- On the left of a microscope's stand, a fixed face is needed for the coarse focus drive to rub against. The friction helps to keep the stage from sinking.
- Datum: the shoulder, 16 mm across, of a fixed brass sleeve. Beyond it the sleeve has an M15 x 1 thread from 2 to 7.5 mm.
- A brass gear carrier turns against the part at 8 mm from the shoulder, on a ring of 31.4 to 46 mm diameter. A spring presses it on with 40 N, at most 75 N.
- Inside that ring, gears turn from 8.3 mm outward.
- The stand's painted side lies 0.9 mm behind the shoulder and must not be touched.
- The carrier turns both ways, about 0.6 turn in all. The part must not turn with it.
- Rim wiped with 70% ethanol; 5 to 40 °C. 2,000 a year.

This is a stationary thrust face, square to the sleeve. A plain ring turned from 6061 does it, and anodising gives a hard surface for the brass to run on.

It is 46 mm across, to support the whole of the carrier's ring. At 75 N the pressure is 75 / (0.785 x (46² − 31.4²)) = 0.08 MPa, so wear should be slow. With friction of 0.15 at a mean radius of 19.4 mm, 40 N gives 0.15 x 40 x 19.4 = 116 N mm of drag.

That drag would unscrew a loose collar in one direction of turning. So the M15 x 1 thread is run tight against the sleeve's shoulder and locked with compound. The shoulder also sets the face square.

The thickness is 8 mm. It puts the face where the carrier runs, covers the sleeve's end by 0.5 mm, and leaves 0.3 mm to the nearest gear.

The model, in OpenSCAD:

```openscad
// Thrust collar. z runs outward along the sleeve's axis; the sleeve's shoulder is at z = 43.

$fn = 96;

eps = 0.01;

// run tight on the sleeve's shoulder
outer = 46;
inner = 15;
start = 43;
end = 51;

module ring(outer, inner, start, end) {
    translate([0, 0, start])
        difference() {
            cylinder(d = outer, h = end - start);
            translate([0, 0, -eps])
                cylinder(d = inner, h = end - start + 2 * eps);
        }
}

ring(outer, inner, start, end);
```
